In a three-jaw gripper, one rotating part turns the push of a carriage into equal radial motion of three jaws. Heights count from the upper face of its ball bearing (17 × 26 × 5 mm, inner ring 19.9 mm across).

- Below: a sliding block with a 4 mm bore, from −5.25 to −9.95 mm, pushes at a radius of 6 mm, centred at a height of −8.3 mm, and swings from 52° to 128°.
- Above: a bush with a bore of 4.00 to 4.05 mm, from 5.8 to 11.8 mm.
- Jaws at 0°, 120° and 240°: each has a roller of 5 mm diameter from 2.5 to 5.5 mm high, with a stud head down to 1.7 mm. It must move from 7.2 to 12.4 mm radius over the swing.

The room is 33 mm across and ends at 5.8 mm, but the undersides of the jaws slide through it at 5.6 mm. A motor stall puts 590 N on the block and up to 290 N radially on each roller. It runs greased; 600 a year.

I make hub, disc, crank pin and upper stub in one piece, since a pin 6 mm off centre just fits inside the 17 mm bearing and a pressed pin would have little metal round it. The blank is turned from 42CrMo4, grooves and pin are milled, and it is through hardened, with its three journals ground.

The disc is 32.4 mm across. Three spiral grooves, 5.1 mm wide, give the rollers 0.1 mm of room. They are 3.9 mm deep, so the floor at 1.5 mm clears the stud heads. Their slope eases toward both ends, where the crank's lever shrinks from 6 to 4.7 mm, and this keeps the jaw force even. They run 3° past each end of the swing.

Both pins are 3.97 mm thick with a 0.5 mm root radius. At the stall the crank pin bends at 590 N × 2.8 mm / 6.1 mm³, about 270 MPa. A raised shoulder, 19 mm across and 0.3 mm high, stands on the inner ring only.

CAD program (FreeCAD, mm):

```python
"""Cam disc. Hub, crank pin and stub are one piece with the disc. Measured from the shoulder that stands on its bearing."""

import FreeCAD as App
import Part
from FreeCAD import Vector
from math import cos, radians, sin

LEAD_IN = 0.3
SLIP = 0.02
ROLLER_D = 5
STROKE, CAM_TURN, CAM_OVERRUN, FOLLOWER_R, GROOVE_W, GROOVE_DEPTH = 5, 76, 3, 7.2, ROLLER_D + 0.1, 3.9
CAM_RISE = STROKE + 0.2  # the play in yoke, journals and grooves takes up the surplus
CAM_EASE = 0.09  # the grooves rise less toward their ends, where the crank's lever is short, so that the grip stays even
CAM_D, CAM_T, CAM_SHOULDER_D, CAM_SHOULDER_H = 32.4, 5.1, 19, 0.3
CAM_TOP = CAM_SHOULDER_H + CAM_T
CRANK_R, CRANK_PIN_L, STUB_L, CAM_PIN_D, CAM_ROOT_R = 6, 4.6, 6.1, 3.97, 0.5
CRANK_ANGLE = 90 - CAM_TURN / 2
CRANK_AT = (CRANK_R * cos(radians(CRANK_ANGLE)), CRANK_R * sin(radians(CRANK_ANGLE)))
CAM_BEARING_BORE = 17
CAM_BEARING_W = 5
CAM_HUB_D = CAM_BEARING_BORE - SLIP
ORIGIN, X, Z = Vector(0, 0, 0), Vector(1, 0, 0), Vector(0, 0, 1)


def polar(radius, angle):
    return Vector(radius * cos(radians(angle)), radius * sin(radians(angle)), 0)


def turned(*corners):
    """A round piece, from the (diameter, z) corners of its half section."""
    points = [Vector(d / 2, 0, z) for d, z in corners]
    return Part.Face(Part.makePolygon(points + points[:1])).revolve(ORIGIN, Z, 360)


def cam_track():
    """The middle of one cam groove: an eased spiral, in four arcs.

    Gives (point, direction) at the ends and the middle of each arc."""
    def point(share):
        return polar(FOLLOWER_R + CAM_RISE / 2 * (1 + share + CAM_EASE * share * (1 - share**2)), -CAM_TURN / 2 * (1 + share))

    end = 1 + 2 * CAM_OVERRUN / CAM_TURN
    heading = Vector((1 + CAM_EASE) * CAM_RISE / radians(CAM_TURN), -FOLLOWER_R - CAM_RISE / 2, 0)
    heading = App.Rotation(Z, -CAM_TURN / 2).multVec(heading).normalize()

    def half(way):
        stations = []
        start, tangent = point(0), heading * way
        for share in (end / 2, end):
            stop = point(way * share)
            length = (stop - start).Length
            chord = (stop - start).normalize()
            middle = start + (tangent + chord) * (length / 2 / (1 + tangent.dot(chord)))
            tangent = chord * (2 * tangent.dot(chord)) - tangent
            stations += [(middle, chord * way), (stop, tangent * way)]
            start = stop
        return stations

    return half(-1)[::-1] + [(point(0), heading)] + half(1)


def slot(track, width):
    """The face of a slot with round ends along a track of arcs."""
    left = [p + Vector(-d.y, d.x, 0) * (width / 2) for p, d in track]
    right = [p - Vector(-d.y, d.x, 0) * (width / 2) for p, d in track]
    first_tip = track[0][0] - track[0][1] * (width / 2)
    last_tip = track[-1][0] + track[-1][1] * (width / 2)
    outline = left + [last_tip] + right[::-1] + [first_tip, left[0]]
    arcs = [Part.Arc(*outline[i:i + 3]).toShape() for i in range(0, len(outline) - 1, 2)]
    return Part.Face(Part.Wire(arcs))


def cam_pin(length):
    """A journal with a lead-in at its tip and a radius at its root."""
    r = CAM_PIN_D / 2
    root = Vector(r + CAM_ROOT_R, 0, 0)
    root_middle = Vector(r + CAM_ROOT_R * (1 - cos(radians(45))), 0, CAM_ROOT_R * (1 - sin(radians(45))))
    root_top = Vector(r, 0, CAM_ROOT_R)
    sides = Part.makePolygon([root_top, Vector(r, 0, length - LEAD_IN), Vector(r - LEAD_IN, 0, length),
                              Vector(0, 0, length), ORIGIN, root])
    section = Part.Wire([Part.Arc(root, root_middle, root_top).toShape()] + sides.Edges)
    return Part.Face(section).revolve(ORIGIN, Z, 360)


hub, nose, hub_end = CAM_HUB_D, CAM_HUB_D - 2 * LEAD_IN, -CAM_BEARING_W
cam = turned((0, hub_end), (nose, hub_end), (hub, hub_end + LEAD_IN), (hub, 0), (CAM_SHOULDER_D, 0),
             (CAM_SHOULDER_D, CAM_SHOULDER_H), (CAM_D - 2 * LEAD_IN, CAM_SHOULDER_H), (CAM_D, CAM_SHOULDER_H + LEAD_IN),
             (CAM_D, CAM_TOP - LEAD_IN), (CAM_D - 2 * LEAD_IN, CAM_TOP), (0, CAM_TOP))

groove_floor = CAM_TOP - GROOVE_DEPTH
groove = slot(cam_track(), GROOVE_W).extrude(Vector(0, 0, GROOVE_DEPTH + 1)).translated(Vector(0, 0, groove_floor))
for angle in (0, 120, 240):
    cam = cam.cut(groove.rotated(ORIGIN, Z, angle))

floor_edges = [e for e in cam.Edges if abs(e.CenterOfMass.z - groove_floor) < 0.01]
cam = cam.makeFillet(CAM_ROOT_R, floor_edges)
# The disc's rim is far longer than any edge of a groove
mouth_edges = [e for e in cam.Edges if abs(e.CenterOfMass.z - CAM_TOP) < 0.01 and e.Length < CAM_D]
cam = cam.makeChamfer(LEAD_IN, mouth_edges)

stub = cam_pin(STUB_L).translated(Vector(0, 0, CAM_TOP))
crank_pin = cam_pin(CRANK_PIN_L).rotated(ORIGIN, X, 180).translated(Vector(*CRANK_AT, hub_end))
cam = cam.fuse(stub).fuse(crank_pin).removeSplitter()
# The root's radius ends at the hub's lead-in
cam = cam.cut(turned((nose, hub_end), (CAM_D, hub_end), (CAM_D, hub_end - CAM_ROOT_R), (nose, hub_end - CAM_ROOT_R)))

result = cam.removeSplitter()
Part.show(result)
```
